Braided cords pull out the telescopic mast of an inspection robot. Each needs an end fitting that anchors it in a plastic part and fits in very little room.

- Cord: 0.8 mm braid, ended in a figure-of-eight knot that is potted in epoxy inside the fitting.
- Seat: a pocket, 4 mm across and at least 4.5 mm long, in nylon. The cord leaves through the pocket's floor, where a slit 1.1 mm wide runs out to one side.
- The fitting must not stand out of the pocket.
- Pull: up to 130 N, always away from the knot; cord tension keeps the fitting seated.
- Edges must not cut the cord, which moves slightly at the exit.
- Damp and dirt, −10 to 45 °C.
- Volume: 210 a year.

The fitting spreads a knot's pull over a soft seat, so it is a small cup with the knot inside and the cord leaving through the floor. Stainless 303 does not rust in the damp and turns easily; the cup is round throughout and comes straight from bar.

Outside it is 3.8 mm by 4.5 mm, which slips into the 4 mm pocket and ends flush in the shortest one. A bore of 2.6 mm, 3.5 mm deep, holds knot and epoxy and leaves a 0.6 mm wall. The eye is 1.0 mm, so the 0.8 mm cord threads through but the knot cannot follow.

The 1 mm floor carries the pull in shear: 130 / (π × 2.6 × 1) = 16 MPa, very little for steel. On the nylon, the floor bridges the slit and bears on about 8.4 mm², or 15 MPa.

If the edges of the eye were sharp, the cord would chafe there. Tumbling takes little off the rim of a 1 mm hole and does not reach the inner edge, at the bottom of the bore, so both edges have a smooth 0.2 mm radius, cut on the lathe.

CAD program (CadQuery, mm):

```python
"""Cord cup."""

import cadquery as cq

CUP_D, CUP_BORE, CUP_L, CUP_FLOOR, CUP_EYE = 3.8, 2.6, 4.5, 1, 1  # a cord ends in a knot, potted in a cup
CUP_EYE_ROUND = 0.2  # on both edges of the eye, where the cord would chafe

result = (
    cq.Workplane("XY")
    .circle(CUP_D / 2)
    .extrude(CUP_L)
    .faces(">Z")
    .workplane()
    .cboreHole(CUP_EYE, CUP_BORE, CUP_L - CUP_FLOOR)
    .edges(cq.selectors.RadiusNthSelector(0))
    .fillet(CUP_EYE_ROUND)
)
```
